Design the left main member of a folding golf trolley's chassis. It links the front pivot, the axle plate and the foot of the handle's strut.

Measure from the ground point midway between the rear wheels, with left as seen by someone who faces the trolley from the front:

- Front pivot: M6 bolt lying across the trolley, 30 mm left, 375 mm ahead, 150 mm up.
- Strut pivot: M6 bolt, also across, 160 mm left, 105 mm behind, 238 mm up.
- Axle plate: upright, 160 mm left. Its top edge, to be welded on, is 140.5 mm up and should run at least 100 mm, past the axle. The axle's bearing mount lies on the plate's outer face and reaches 140.3 mm up, right above the axle.

Moulded caps will be made to suit both ends. Keep clear of a 68 mm motor that lies fore and aft, centred 62 mm left and 163.5 mm up, with its tail 192 mm ahead. The wheel's inner face is 210 mm left.

The strut, on the same bolt 30 mm inboard of the tube, pushes down with 320 N; the front pivot sees up to 150 N up or down. 3,000 a year, used outdoors.

One bent tube reaches all three places without a joint. I take 19 x 1.2 mm S235, bent on one 50 mm radius throughout so that the bender keeps one tool, then drilled in a jig, welded and powder coated.

From the front pivot the tube runs straight back to its first bend, then slants out by 30 degrees past the motor's tail. It clears that by only about 1 mm, so the welding jig must locate the slant there. It turns parallel to the wheel for a level run of about 108 mm, where the plate is welded, and rises at 58 degrees to the strut. On the plate's outer face the weld leaves out 15 mm each side of the axle, to make room for the bearing mount.

The worst place is the front end of that weld. 150 N at 289 mm make 43 N m; on a section modulus of 281 mm³ that is 155 MPa, and the sideways offset adds 35 MPa of shear. S235 holds that as a single peak. But the load turns round: up and down make a range of 310 MPa at a weld's end, which lasts only some 10,000 full swings. The brief gives no count, so a welded frame must be cycled at 150 N up and down, for the swings expected in its life, before the series starts. At the rear, 320 N at 83 mm give 95 MPa, and the strut's 30 mm offset adds up to 17 MPa of shear, which S235 holds too.

The tube ends 10 mm beyond each bolt, whose holes are 6.2 mm.

The part in build123d (millimetres):

```python
"""Left side tube, as seen from the front. From the brief's ground point x runs to the right, y to the rear and z up."""

from math import atan2, cos, degrees, radians, sin
from build123d import *

SIDE_D, SIDE_WALL, SIDE_X, NOSE_X, FRAME_Z, BEND_R = 19, 1.2, 160, 30, 150, 50
NOSE_Y, NECK_Y, HIP_Y, HEEL_Y = -375, -322, -100, 50
FOOT_Y, FOOT_Z = 105, 238
PIVOT_HOLE = 6.2
PIVOT_END = 10
HEEL_ANGLE = degrees(atan2(FOOT_Z - FRAME_Z, FOOT_Y - HEEL_Y))


def bore(d, start, end):
    run = Vector(end) - Vector(start)
    return Solid.make_cylinder(d / 2, run.length, Plane(start, z_dir=run))


def bent_tube(corners, d, wall, radius):
    with BuildPart() as tube:
        with BuildLine() as centre:
            FilletPolyline(*corners, radius=radius)
        with BuildSketch(Plane(corners[0], z_dir=Vector(corners[1]) - Vector(corners[0]))):
            Circle(d / 2)
            Circle(d / 2 - wall, mode=Mode.SUBTRACT)
        sweep(path=centre.wire())
    return tube.part


def side_tube_path(side):
    tip = (FOOT_Y + PIVOT_END * cos(radians(HEEL_ANGLE)), FOOT_Z + PIVOT_END * sin(radians(HEEL_ANGLE)))
    return [(side * NOSE_X, NOSE_Y - PIVOT_END, FRAME_Z), (side * NOSE_X, NECK_Y, FRAME_Z), (side * SIDE_X, HIP_Y, FRAME_Z),
            (side * SIDE_X, HEEL_Y, FRAME_Z), (side * SIDE_X, *tip)]


def make_right_side_tube():
    with BuildPart() as tube:
        add(bent_tube(side_tube_path(1), SIDE_D, SIDE_WALL, BEND_R))
        for x, y, z in ((NOSE_X, NOSE_Y, FRAME_Z), (SIDE_X, FOOT_Y, FOOT_Z)):
            add(bore(PIVOT_HOLE, (x - SIDE_D, y, z), (x + SIDE_D, y, z)), mode=Mode.SUBTRACT)
    return tube.part


result = mirror(make_right_side_tube(), Plane.YZ)
```
